This is the sprung front wall of a 4.8 kg round robot that meets furniture at 0.3 m/s. From the robot's centre on the floor, front toward -y, it is 179.5 mm in radius, runs from z 21.7 to 81 and moves back 4 mm. Behind it stand a deck of radius 173 at z 77.5 and, from y 2.5, a fixed rear wall. A strip below is held by 2.2 mm screws at radius 174.3, at 6, 36 and 74 degrees from each side. The chassis inside, of radius 172 from z 22 up, has notches 6.4 mm wide in which these screws' bosses move back, and is open at the springs and switches. Springs of 6 mm bore push at x ±73, y -157, z 29; switch gaps 3 mm high start at x ±26, y -163.5, z 29. Sensors look out through 46 x 12 mm ahead at z 52, through 50 mm slots at ±41.5 degrees, z 57 to 68, and through 29 mm at 72.5 degrees right, z 32 to 68. We make 100,000 a year.

A knock brings 0.5 x 4.8 x 0.3² = 0.216 J, or a mean of 54 N if it is taken up over 4 mm, with a peak of twice that, 108 N, if the push grows evenly from nothing, and it is repeated all day. PC-ABS stays tough at a wall of 2.2 mm. The half ring leans by 0.6 degrees so that it leaves the tool. Its inner face clears the deck by 4.26 mm, just more than the travel, and its ends stop 4.9 mm short of the rear wall.

Six bosses 8 mm high stand on the lower edge for the strip's screws. Ledges 1.6 mm thick carry tapered noses that enter the springs, and two flags that stop 0.5 mm short of the switch gaps at rest and move 3.5 mm in with the bumper. The ahead and slanted openings are all cut straight forward, so one slide forms them; the window on the right needs a second one.

CAD program (build123d, mm):

```python
"""Bumper."""

import math
from build123d import *

DRAFT = 0.6  # degrees, on the wall, its ends and the bosses; screw holes, openings and ledges have none
LEAN = math.tan(math.radians(DRAFT))
SIDES = (1, -1)
CUT = Mode.SUBTRACT
PILOT = {2.2: 1.7, 2.9: 2.3, 3.5: 2.8}  # cored holes for thread-forming screws
BOSS = {2.2: 4.8, 2.9: 6.2, 3.5: 7.4}
ALONG_X = Plane.YZ  # sketches in y, z; heights along +x
ALONG_Y = Plane.XZ  # sketches in x, z; heights along -y


def polar(r, angle, x=0, y=0):
    return x + r * math.cos(math.radians(angle)), y + r * math.sin(math.radians(angle))


def poly(points, r=0):
    area = sum(a[0] * b[1] - a[1] * b[0] for a, b in zip(points, [*points[1:], points[0]]))
    face = Face(Wire.make_polygon([(x, y, 0) for x, y in (points if area > 0 else points[::-1])]))
    return face.fillet_2d(r, face.vertices()) if r else face


def rect(x0, x1, y0, y1, r=0):
    return poly([(x0, y0), (x1, y0), (x1, y1), (x0, y1)], r)


def hull(*circles):
    """The outline that a belt takes round circles (x, y, r), given anticlockwise."""
    pairs = list(zip(circles, [*circles[1:], circles[0]]))
    normals = [math.degrees(math.atan2(b[1] - a[1], b[0] - a[0]) - math.acos((a[2] - b[2]) / math.dist(a[:2], b[:2]))) for a, b in pairs]
    edges = []
    for k, (a, b) in enumerate(pairs):
        start, sweep = normals[k - 1], (normals[k] - normals[k - 1]) % 360
        edges.append(Edge.make_three_point_arc(*[polar(a[2], start + sweep * f, *a[:2]) for f in (0, 0.5, 1)]))
        edges.append(Edge.make_line(polar(a[2], normals[k], *a[:2]), polar(b[2], normals[k], *b[:2])))
    return Face(Wire(edges))


def slot(a, b, width):
    return hull((*a, width / 2), (*b, width / 2))


def prism(face, z0, z1, draft=DRAFT, on=Plane.XY):
    """The outline at height z0, extruded to z1; its sides lean in by the draft (out, if that is negative)."""
    way = math.copysign(1, z1 - z0)
    solid = Solid.extrude(face.moved(Pos(0, 0, z0)), (0, 0, z1 - z0))
    if draft:
        walls = [f for f in solid.faces() if abs(f.normal_at().Z) < 0.01]
        solid = solid.draft(walls, Plane((0, 0, z0), z_dir=(0, 0, way)), draft)
    return solid.moved(on.location)


def plate(face, z0, z1, on=Plane.XY):
    return prism(face, z0, z1, 0, on)


def post(d, x, y, z0, z1, draft=DRAFT, on=Plane.XY):
    """A round boss or cored hole, d across at z0."""
    at = Plane((x, y, z0), x_dir=(1, 0, 0), z_dir=(0, 0, z1 - z0))
    tip = d / 2 - abs(z1 - z0) * math.tan(math.radians(draft))
    return (Solid.make_cone(d / 2, tip, abs(z1 - z0), at) if draft else Solid.make_cylinder(d / 2, abs(z1 - z0), at)).moved(on.location)


def pin(d, x, y, z0, z1, on=Plane.XY):
    return post(d, x, y, z0, z1, 0, on)


def turned(profile, x=0, y=0, on=Plane.XY):
    """A section of points (r, z), revolved about the upright through x, y."""
    return Solid.revolve(poly(profile).moved(Plane.XZ.location), 360, Axis.Z).moved(on.location * Pos(x, y))


RADIUS = 179.5


def around(centre, wide, long, r=0):
    return rect(centre[0] - wide / 2, centre[0] + wide / 2, centre[1] - long / 2, centre[1] + long / 2, r)


SKIN = 2.2
SKIN_Z = 21.7
SKIN_TOP = 81
TOP = 82
BUMPER_END = -3
EYE = (46, 12)
EYE_Z = 52
SLOT_WINDOW, WALL_WINDOW = (41.5, 50, 57, 68), (-72.5, 29, 32, 68)  # degrees from straight ahead, width, z0, z1
STRIP_SCREWS = [polar(174.3, a) for a in (-6, -36, -74, -106, -144, -174)]
GUIDE, SPRING_Z, SPRING_Y = (73, -146), 29, (-157, -141)  # the springs: their x (the first number; the second is not used here), their height, and the y of their two ends
BUMP_SWITCH = (26, -160)


def skin_r(z, inset=0.0):
    """Radius of the white wall, which leans out by the draft."""
    return RADIUS - inset - (SKIN_TOP - z) * LEAN


def band(outer, inner, z0, z1, y=0):
    """A ring that follows the white wall, between two insets from its face."""
    return turned([(skin_r(z0, inner), z0), (skin_r(z0, outer), z0), (skin_r(z1, outer), z1), (skin_r(z1, inner), z1)], 0, y)


def shelf(outline, z0, z1, y=0):
    """A ledge on the inside of the white wall, on a thin pad that runs down to the wall's foot."""
    within = band(0.5, 40, SKIN_Z, SKIN_TOP, y)
    return [plate(outline, z0, z1) & within, (plate(outline, SKIN_Z, z1) & within) - post(2 * skin_r(SKIN_Z, SKIN + 0.15), 0, y, SKIN_Z, z1)]


def window_way(turn, wide, z0, z1, grow=0.0, draft=0):
    """What a slide sweeps as it draws out of a window: straight ahead for the slots, sideways for the wall window."""
    (x0, y0), (x1, y1) = [polar(RADIUS, turn - 90 + s * math.degrees(wide / 2 / RADIUS)) for s in (-1, 1)]
    if abs(turn) < 45:
        return prism(rect(x0 - grow, x1 + grow, z0 - grow, z1 + grow, 2 + grow), 106, RADIUS + 60, draft, ALONG_Y)
    return plate(rect(y1 - grow, y0 + grow, z0 - grow, z1 + grow, 2 + grow), -90, -RADIUS - 60, ALONG_X)


def eye(grow=0.0, size=EYE, z=EYE_Z):
    reach = (size[0] - size[1]) / 2
    return slot((-reach, z), (reach, z), size[1] + 2 * grow)


def bumper_holes():
    ways = [window_way(*SLOT_WINDOW), window_way(-SLOT_WINDOW[0], *SLOT_WINDOW[1:]), window_way(*WALL_WINDOW)]
    return [plate(eye(), RADIUS - 6, RADIUS + 60, ALONG_Y)] + [way - pin(2 * RADIUS - 7, 0, 0, 0, TOP) for way in ways]


with BuildPart() as p:
    add(band(0, SKIN, SKIN_Z, SKIN_TOP))
    fillet(p.edges().filter_by(GeomType.CIRCLE).sort_by(SortBy.RADIUS)[-1], 1)
    add(prism(rect(-200, 200, -200, BUMPER_END + 0.6), SKIN_Z, SKIN_TOP + 1), mode=Mode.INTERSECT)
    add([prism(slot(at, (at[0] * 1.012, at[1] * 1.012), BOSS[2.2]), SKIN_Z, SKIN_Z + 8) & band(0.5, 20, SKIN_Z, SKIN_TOP) for at in STRIP_SCREWS])
    add([pin(PILOT[2.2], *at, SKIN_Z, SKIN_Z + 9) for at in STRIP_SCREWS], mode=CUT)
    seat = [(-4.5, -171), (4.5, -171), (4.5, SPRING_Y[0]), (2.7, SPRING_Y[0]), (2.2, SPRING_Y[0] + 5), (-2.2, SPRING_Y[0] + 5), (-2.7, SPRING_Y[0]), (-4.5, SPRING_Y[0])]
    blades = [poly([(s * GUIDE[0] + x, y) for x, y in seat]) for s in SIDES] + [around((s * BUMP_SWITCH[0], -171), 4, 14) for s in SIDES]  # spring seats and switch flags
    add([s for b in blades for s in shelf(b, SPRING_Z - 0.8, SPRING_Z + 0.8)])
    add(bumper_holes(), mode=CUT)

result = p.part
```
